Two of these face opposite ways on an air piston, each sealing its own chamber at 0.4 to 12 bar. The groove has a 55 mm root and is 4.4 mm wide in a 62 mm rim; the cylinder bore is 63 mm, moves past at up to 1 m/s, and is greased once for life at -20 to 80 °C. The seal has to be stretched over the rim at assembly and must rub lightly enough for a start at 0.4 bar, with 40,000 needed each year.

Low friction at 0.4 bar and a tight seal at 12 bar call for a seal that the air itself presses on: a U-cup with its lips toward the chamber. TPU stretches over the 62 mm rim, springs back and wears slowly.

The lips are about 0.8 mm thick up to their sealing edges, thin to 0.5 mm at their tips and are squeezed by only 0.3 mm, so free diameters are 63.6 mm outside and 54.4 mm inside. Thin lips bend easily, which keeps the starting force down.

The heel is 1.2 mm thick and widens from 62 mm at its back to 62.5 mm where the lips begin, so it stands 0.5 to 0.23 mm off the bore and only the lip rubs. The whole ring is 4 mm long in a 4.4 mm groove, so air can get behind the lips.

It is injected through a ring gate on the heel, which leaves no weld line across a lip. The lips run on 0.4 mm past their sealing edges, and the mould parts there.

The part in CadQuery (millimetres):

```python
"""Piston seal. A U-cup: heel on z = 0, lips toward its chamber."""

import cadquery as cq

BORE = 63
CUP_GROOVE_D = 55
CUP_L = 4
CUP_HEEL = 1.2
LIP_SQUEEZE = 0.3
LIP_T, LIP_TIP_L, LIP_TIP_BEVEL = 0.7, 0.4, 0.2  # a lip runs on past its sealing edge, to where the mould parts
HEEL_GAP = 0.5  # between a seal's body and what slides past it


root, bore, edge = CUP_GROOVE_D / 2, BORE / 2, CUP_L - LIP_TIP_L
inner, outer = root - LIP_SQUEEZE, bore + LIP_SQUEEZE
seal = (
    cq.Workplane("XZ")
    .polyline([(root + 0.15, 0), (bore - HEEL_GAP, 0), (outer, edge), (outer - LIP_TIP_BEVEL, CUP_L), (outer - LIP_T, CUP_L), (bore - 1, CUP_HEEL),
               (root + 0.8, CUP_HEEL), (inner + LIP_T, CUP_L), (inner + LIP_TIP_BEVEL, CUP_L), (inner, edge)])
    .close()
    .revolve(360, (0, 0, 0), (0, 1, 0))
)

result = seal
```
